- Behind a drone's parachute bay, something must hold the two side members apart and keep the skins in shape.
- It stands across the body at station 650 (mm aft of the nose). Below, x is from the centre line and height from the chord plane.
- Inner faces of the skins: +50/-63 at x = 0, +40/-52 at x = 51.5, +6/-6 at x = 118.
- Side members: 3 mm thick, from x = 50 to 53 on each side, slotted from above down to height -6.
- Motor leads and a signal lead fill x = -40 to -32, heights -5 to +9.
- Load: each parachute leg pulls up to 170 N on a side member 32 mm ahead. Of that, 21 N squeezes the members together.
- The frame is put together before the skins go on.
- 200 a year.

This is a flat spacer with a shaped edge, so it is cut from 3 mm plywood by laser. The load is small: 21 N along the plate. What matters is the edge, which gives both skins a line to bond to, out to 118 mm each side where they are still about 12 mm apart.

Two slots, 3.2 mm wide, run from the lower edge up to -6. They lap with the slots in the side members, so the plate drops in from above and stands square without a jig.

An opening 84 x 44 mm passes the leads with nearly 2 mm beyond the outermost one. A smaller opening, 56 x 16 mm, lies below it, and a 22 mm hole on each side takes out more wood. Between the two middle openings a band 28 mm high remains, which keeps the side members apart.

CAD program (CadQuery, mm):

```python
"""Rear bulkhead, drawn lying flat: x from the centre line, y the height from the chord plane, z aft from station 650."""

import math
import cadquery as cq

TOP, BELLY = 1, -1
FAR = 200  # length of a cut that goes right through
SPAN, FIN_T = 2000, 2.5
ROOT, TIP = 170, SPAN / 2 - FIN_T
ROOT_LE, ROOT_TE, TIP_LE, TIP_TE = 270, 672, 727, 929
WEDGE, STRAIGHT, LAND = 0.085, 0.7, 0.3  # 10% aerofoil, straight behind 70% of the chord
CAMBER = 9  # reflexed; it runs out toward the tip, which gives the washout
BOND = 0.15
ROW = 10
CREST = 0.31
BODY_ROWS = [
    (0, 881, 0, 60, 80), (2, 879, 0, 60, 80), (6, 875, 0, 59, 79), (12, 868, 0, 57, 77), (20, 858, 0, 55, 74),
    (30, 842, 0.05, 50, 68), (43, 820, 0.15, 43, 59), (62, 794, 0.3, 33, 47), (102, 766, 0.5, 23, 33),
    (151, 740, 0.7, 14, 21), (184, 720, 0.85, 8, 12), (209, 704, 0.95, 4, 6), (225, 692, 1, 2, 3), (238, 684, 1, 1, 1),
    (249, 677, 1, 0, 0), (257, 673, 1, 0, 0), (264, 671, 1, 0, 0), (ROOT_LE, ROOT_TE, 1, 0, 0)]
POD_TAPER = {TOP: 0.45, BELLY: 0.55}
PLY = 3
FIT = 0.1
LONGERON_X = 51.5
LAP_Z = -6
BAY = LONGERON_X - PLY / 2
REAR_S = 650
REAR_HALF = 118
SIDE_WINDOW_X = 78


def row(x):
    """Leading edge, trailing edge, share of aerofoil and pod heights at x: a smooth curve along the rows, straight on the panel."""
    x = abs(x)
    if x >= ROOT:
        f = (x - ROOT) / (TIP - ROOT)
        return ROOT_LE + f * (TIP_LE - ROOT_LE), ROOT_TE + f * (TIP_TE - ROOT_TE), 1, 0, 0
    rows = [BODY_ROWS[1], *BODY_ROWS, [2 * b - a for a, b in zip(*BODY_ROWS[-2:])]]
    k, f = int(x // ROW), x % ROW / ROW
    weights = ((1 - f) ** 3, 3 * f ** 3 - 6 * f * f + 4, -3 * f ** 3 + 3 * f * f + 3 * f + 1, f ** 3)
    return [sum(w * v for w, v in zip(weights, column)) / 6 for column in zip(*rows[k:k + 4])]


def ordinate(x, t, side):
    """How far the inside of the skin stands from the chord plane at the share t of the chord."""
    le, te, share, above, below = row(x)
    v = min(t / STRAIGHT, 1)
    camber = CAMBER * min((TIP - abs(x)) / (TIP - ROOT), 1)
    foil = (1 - t) * ((te - le) * WEDGE * math.sqrt(v * (2 - v)) + side * camber * 27 / 4 * v * (1 - v) ** 2)
    u = abs(t - CREST) / (CREST if t < CREST else 1 - CREST)
    pod = math.sqrt(max(1 - u * u, 0)) if t < CREST else (1 - POD_TAPER[side] * u * u) * math.sqrt(max(1 - u ** 20, 0))
    return LAND + share * foil + (above if side == TOP else below) * pod


def height(x, s, side, out=0):
    """The same at station s, for a face that lies `out` outside it."""
    le, te = row(x)[:2]
    inside = ordinate(x, min(max((s - le) / (te - le), 0), 1), side)
    return inside + out * math.hypot(1, *slopes(x, s, side)) if out else inside


def slopes(x, s, side):
    return height(x + 0.5, s, side) - height(x - 0.5, s, side), height(x, s + 0.5, side) - height(x, s - 0.5, side)


def oblong(u0, u1, v0, v1, radius=0):
    """A cutter between two pairs of sides, right through the plate."""
    cutter = (
        cq.Workplane("XY")
        .center((u0 + u1) / 2, (v0 + v1) / 2)
        .rect(abs(u1 - u0), abs(v1 - v0))
        .extrude(PLY, both=True)
    )
    return cutter.edges("|Z").fillet(radius) if radius else cutter


def pair(x, y):
    return [(-x, y), (x, y)]


def fitted(s, start, end, thick, n=32):
    """An upright plate at station s that fills the skin from start to end, less the bond line."""
    runs = [start + (end - start) * (1 - math.cos(math.pi * k / n)) / 2 for k in range(n + 1)]
    top, belly = [
        [(u, side * min(height(u, s + w, side, -BOND) for w in (-thick / 2, thick / 2))) for u in runs]
        for side in (TOP, BELLY)
    ]
    return (
        cq.Workplane("XY", origin=(0, 0, -thick / 2))
        .moveTo(*top[0])
        .spline(top[1:], includeCurrent=True)
        .lineTo(*belly[-1])
        .spline(belly[-2::-1], includeCurrent=True)
        .close()
        .extrude(thick)
    )


def bulkhead(s, thick, half):
    plate = fitted(s, -half, half, thick, 48)
    for way in (1, -1):
        plate = plate.cut(oblong(way * (BAY - FIT), way * (BAY + PLY + FIT), -FAR, LAP_Z))
    return plate


result = (
    bulkhead(REAR_S, PLY, REAR_HALF)
    .cut(oblong(-42, 42, -8, 36, 8))
    .cut(oblong(-28, 28, -52, -36, 6))
    .cut(cq.Workplane("XY").pushPoints(pair(SIDE_WINDOW_X - 4, 0)).circle(22 / 2).extrude(PLY, both=True))
)
```
